Two tapered roller bearings of 40 mm bore sit back to back on the vertical spindle of a welding positioner, and this part sets the distance between their inner rings. By bearing tolerances and press fits that distance comes out anywhere from 22.1 to 22.7 mm, and the pair must end with 0.03 mm of preload. The rings' facing ends are 46 mm across. The shaft between them measures 39.99 mm, and the housing's bore around them is 62 mm, with grease fed into the space. A shaft nut, drawn tight, clamps rings and spacer together, and all turn at up to 4 rpm. One goes into each of 200 machines a year.

The right length varies by 0.6 mm from one spindle to the next, so no fixed length gives 0.03 mm of preload. I make each spacer to its own bearings. It is turned as a 23 mm blank, clamped in place, and the end float is measured. That amount plus 0.03 mm is then ground off; the middle of the range is 22.4 mm. At 200 a year this hand fitting is affordable, and the nut can simply be drawn tight.

C45 is stiff and grinds well. The outside is 46 mm, the same as the rings' ends, which leaves 8 mm all round for grease. The 40.2 mm bore slides over the shaft with about 0.1 mm of room on each side. Chamfers of 0.5 mm keep burrs off the faces that set the preload. Grinding takes 0.3 to 0.9 mm off the blank, and most or all of the chamfers at that end with it, so they are cut again to 0.5 mm, inside and outside, and the face is rubbed lightly on a fine flat stone to take off any burr this raises, then wiped clean before the spacer goes back in.

The part in build123d (millimetres):

```python
"""Bearing spacer. Matched to its own spindle: the blank is clamped between the cones, the end float is measured, and that and 0.03 of preload
are ground off. It ends between 22.1 and 22.7, and the nut is drawn tight on it."""

from build123d import *

LEAD_IN = 0.5
CUP_SPAN, CONE_SET = 22, 0.2  # by ISO 492 and its press fits a cone stands 0.06 to 0.38 short of its cup's back face; drawn at the mean
SPACER_D = 46
SPACER_BORE = 40.2
SPACER_L = CUP_SPAN + 2 * CONE_SET
LOW = (Align.CENTER, Align.CENTER, Align.MIN)


def boss(d, z0, z1, mode=Mode.ADD):
    with Locations((0, 0, min(z0, z1))):
        Cylinder(d / 2, abs(z1 - z0), align=LOW, mode=mode)


def bore(d, z0, z1):
    boss(d, z0, z1, Mode.SUBTRACT)


with BuildPart() as part:
    boss(SPACER_D, 0, SPACER_L)
    bore(SPACER_BORE, 0, SPACER_L)
    chamfer(part.edges().filter_by(GeomType.CIRCLE), LEAD_IN)

result = part.part
```
